Two of these close the ends of a small robot's hull, which makes ten a year. Each stands between side walls 268 mm apart and 108 mm high. From its centre (mm), seen from inside the hull with y up, the side walls fasten with M3 at y ±41 and 3 mm dowels at y ±17, and the decks with M3 at x 0, ±40 and ±88. The top deck seals on 3 mm foam squeezed to 2, which runs on along the side walls on ledges that reach 3.5 mm inward. Motor leads pass in 25 mm grommets at (-39, 22), (39, -8) and (106, 22), and a loom in a 16 mm one at (1.2, -12); all suit a 1.5 mm panel. Two floor beams, 10 wide at x ±40, end 1 mm short of the wall's inner face with their tops 8 mm above its lower edge. When the robot lands on an edge, one beam's end can push up with 245 N. The hull must keep out dust and splashes.

Three things decide this wall: tapped edges all round, thin panels for the grommets, and a stop for the floor beams. Milling from 6061 gives all three in one piece.

The wall is 6 mm thick at its edges and ribs, which holds M3 threads and dowels. Three pockets from the inside leave a 1.5 mm floor, the panel thickness that the grommets need. Two 8 mm ribs part the pockets.

The beams end short of the face, so a lower ledge reaches 3.5 mm inward and overlaps them by 2.5 mm. It is 2.9 mm high and leaves 0.1 mm over them for sealant. With 245 N acting 2.25 mm from the face on a 10 mm width, its root sees 551 / 14 = 39 MPa.

A second ledge, 2 mm below the top edge, carries the foam. The deck then seats on metal, with its screws outside the seal.

CAD program (CadQuery, mm):

```python
"""Bulkhead."""

import math
import cadquery as cq

PITCH = {3: 0.5, 4: 0.7, 5: 0.8, 10: 1.5}
BOND = 0.1  # room for sealant over the keels, which are the floor beams, and play between the upper ledge's ends and the side walls' ledges
WALL_DOWEL = (3, 10, 5)
CASE_AT = 140
HULL_H, HULL_L, WALL_T, WALL_FLOOR, WALL_RIM, POCKET_R = 108, 240, 6, 1.5, 11, 6.5
GASKET_SEAT = 2
LEDGE = (3.5, 3)
WALL_DOWEL_Y = 17
BULKHEAD_RIB_W = 8
BULKHEAD_SCREW_Y = 41
BULKHEAD_W, BULKHEAD_POCKET_X, BULKHEAD_RIB_X = 2 * (CASE_AT - WALL_T), 122, 64
MOTOR_GROMMET = (25, 30)
SMALL_GROMMET = (16, 20)
BULKHEAD_GROMMETS = [(-39, 22), (39, -8), (106, 22)]
WAY_Y = -12
WAY_SHIFT = 1.2
EDGE_SCREW_X = (-88, 0, 88)
KEEL = (HULL_L - 2 * WALL_T - 2, 10, 8)
RUNNER_X = (40, CASE_AT - WALL_T / 2)


def span(x0, x1, y0, y1, z, height):
    """A block between four lines, from z upwards."""
    return top(z).center((x0 + x1) / 2, (y0 + y1) / 2).rect(abs(x1 - x0), abs(y1 - y0)).extrude(height)


def holes(plane, points, d, depth):
    """Holes that go into a plane from above, as one cutter."""
    return cq.Workplane(plane).pushPoints(points).circle(d / 2).extrude(-depth)


def tapped(plane, points, d, depth):
    """Blind tapped holes: the thread at its major diameter, and the core drill three pitches deeper."""
    return holes(plane, points, d, depth).union(holes(plane, points, d - PITCH[d], depth + 3 * PITCH[d]))


def top(z):
    return cq.Workplane("XY", origin=(0, 0, z))


def edge_face(x=None, y=None):
    """The edge of a plate at x or y, seen from outside: its first axis is the plate's y or x, and points lie at the plate's z = 0."""
    if x is not None:
        return cq.Plane(origin=(x, 0, 0), xDir=(0, 1, 0), normal=(math.copysign(1, x), 0, 0))
    return cq.Plane(origin=(0, y, 0), xDir=(1, 0, 0), normal=(0, math.copysign(1, y), 0))


EDGE_TAP = 7.5
LOOM_GROMMET = (WAY_SHIFT, WAY_Y)
BULKHEAD_DECK_X = (-RUNNER_X[0], RUNNER_X[0], *EDGE_SCREW_X)
BULKHEAD_LEDGE_L = BULKHEAD_W - 2 * (LEDGE[0] + BOND)
KEEL_LEDGE_L = 2 * (RUNNER_X[0] + KEEL[1])  # over the ends of both keels


def ledge(length):
    """The ledge inside a wall's upper edge. The deck seats on the edge, and its screws stay outside the gasket."""
    return span(-length / 2, length / 2, HULL_H / 2 - GASKET_SEAT - LEDGE[1], HULL_H / 2 - GASKET_SEAT, WALL_T / 2, LEDGE[0])


def bulkhead_ledges():
    """The gasket's ledge, and a lower one that the keels' ends bear on, bedded in sealant."""
    return ledge(BULKHEAD_LEDGE_L).union(
        span(-KEEL_LEDGE_L / 2, KEEL_LEDGE_L / 2, KEEL[2] + BOND - HULL_H / 2, WALL_RIM - HULL_H / 2, WALL_T / 2, LEDGE[0])
    )


def bulkhead_pockets():
    end, rib, half = BULKHEAD_POCKET_X, BULKHEAD_RIB_X, BULKHEAD_RIB_W / 2
    pockets = cq.Workplane("XY")
    for left, right in ((-end, -rib - half), (half - rib, rib - half), (rib + half, end)):
        pocket = span(left, right, WALL_RIM - HULL_H / 2, HULL_H / 2 - WALL_RIM, WALL_FLOOR - WALL_T / 2, WALL_T)
        pockets = pockets.add(pocket.edges("|Z").fillet(POCKET_R))
    return pockets.combine()


part = (
    cq.Workplane("XY")
    .box(BULKHEAD_W, HULL_H, WALL_T)
    .union(bulkhead_ledges())
    .cut(bulkhead_pockets())
    .cut(holes(top(WALL_T / 2).plane, BULKHEAD_GROMMETS, MOTOR_GROMMET[0], WALL_T))
    .cut(holes(top(WALL_T / 2).plane, [LOOM_GROMMET], SMALL_GROMMET[0], WALL_T))
)
for side in (-1, 1):
    end_face = edge_face(x=side * BULKHEAD_W / 2)
    part = (
        part.cut(tapped(end_face, [(-BULKHEAD_SCREW_Y, 0), (BULKHEAD_SCREW_Y, 0)], 3, EDGE_TAP))
        .cut(holes(end_face, [(-WALL_DOWEL_Y, 0), (WALL_DOWEL_Y, 0)], WALL_DOWEL[0], WALL_DOWEL[2] + 1))
        .cut(tapped(edge_face(y=side * HULL_H / 2), [(x, 0) for x in BULKHEAD_DECK_X], 3, EDGE_TAP))
    )

result = part
```
